All switchgear of a gantry sits on one plate that is wired on the bench, then put into its cabinet. Ten a year. Datum: cabinet floor and middle.

The cabinet's opening is 1,260 wide, z = 50 to 500; inside it is 1,296 wide and 516 high. Bars behind have M6 threads at x = 0, ±400, z = 102 and 478, and must earth the plate.

Units, up to 2.9 kg, each with two M4 screws. Lower screw at z = 127, upper one as given (x: z):
-585: 273; -503: 323; -431, -373, 380: 253; -275: 203; -155, -45: 353; 50, 122: 313; 195: 268; 272: 243.
Lower screw at z = 402: -530, -240: 498; -80, 80: 458.
A circuit board takes M3 at x = 460, 610, z = 140, 220.

Acceleration 5 m/s².

The plate has to pass the cabinet's opening with its gear on, so it is 1,250 x 420 mm, 5 mm clear at each end. It goes in low and is then raised to its place between z = 88 and 508, behind the opening's upper edge. That leaves room for the top row of screws.

Steel of 3 mm gives an M4 screw about four turns of thread, enough for units under 3 kg, so no nuts are needed behind. There are 32 M4 and four M3 threads, and six 6.6 mm holes for the M6 screws.

The plate is S235, laser-cut to its outline, then drilled and tapped. Zinc plating rather than paint keeps the surface conductive. The bars are painted, so their contact faces must be left bare for them to earth the plate.

The part in CadQuery (millimetres):

```python
"""Mounting plate."""

import cadquery as cq

T19 = 1.9
T30 = 3.04
CLEAR = {3: 3.4, 4: 4.5, 5: 5.5, 6: 6.6, 8: 9, 10: 11, 12: 13.5, 16: 18}  # ISO 273 clearance holes
GEAR_PLATE, GEAR_PLATE_Z, PLATE_RAIL, PLATE_RAIL_ZS = (1250, 420), 88, (10, 25), (102, 478)
GEAR_Z = 135
BREAKER_Z = 410
GEAR_FACE = T19 + PLATE_RAIL[0] + T30
GEAR = {"Main breaker": (-585, 75, 130, 70), "Line filter": (-503, 80, 180, 85), "Contactor": (-431, 55, 110, 110), "Terminal strip": (-275, 130, 60, 45),
        "Y drive": (-155, 95, 210, 190), "X drive": (50, 65, 170, 175), "Z drive": (122, 50, 170, 150), "Power supply": (195, 65, 125, 115),
        "Safety relay": (272, 70, 100, 115), "Bus coupler": (380, 120, 110, 55), "Load breakers": (-530, 126, 80, 70), "Drive breakers": (-240, 144, 80, 70),
        "Neutral bar": (-80, 110, 40, 40), "Earth bar": (80, 110, 40, 40)}
TWIN_PITCH = {"Y drive": 110, "Contactor": 58}
BOARD, BOARD_SCREWS, BOARD_X = (160, 90, 1.6), (150, 80), 535


def row(count, pitch, middle=0):
    return [middle + (k - (count - 1) / 2) * pitch for k in range(count)]


def about(middle, size):
    return middle - size / 2, middle + size / 2


def grid(xs, zs):
    """Every point with one of these x and z."""
    return [(x, z) for x in xs for z in zs]


GEAR_XS = {name: [size[0], size[0] + TWIN_PITCH[name]] if name in TWIN_PITCH else [size[0]] for name, size in GEAR.items()}
GEAR_ZS = {name: BREAKER_Z if name.endswith(("breakers", "bar")) else GEAR_Z for name in GEAR}
PLATE_SCREW_XS = row(3, 400)


def gear_lugs(name):
    z = GEAR_ZS[name]
    return grid(GEAR_XS[name], (z - 8, z + GEAR[name][2] + 8))


def board_screws(x, z):
    return grid(about(x, BOARD_SCREWS[0]), about(z, BOARD_SCREWS[1]))


plate = (
    cq.Workplane("XZ", origin=(0, GEAR_FACE, 0))
    .moveTo(0, GEAR_PLATE_Z + GEAR_PLATE[1] / 2)
    .rect(*GEAR_PLATE)
    .extrude(T30)
    .pushPoints(grid(PLATE_SCREW_XS, PLATE_RAIL_ZS))
    .circle(CLEAR[6] / 2)
    .cutBlind(T30)
    .pushPoints([p for name in GEAR for p in gear_lugs(name)])
    .circle(4 / 2)
    .cutBlind(T30)
    .pushPoints(board_screws(BOARD_X, GEAR_Z + BOARD[1] / 2))
    .circle(3 / 2)
    .cutBlind(T30)
)

result = plate
```
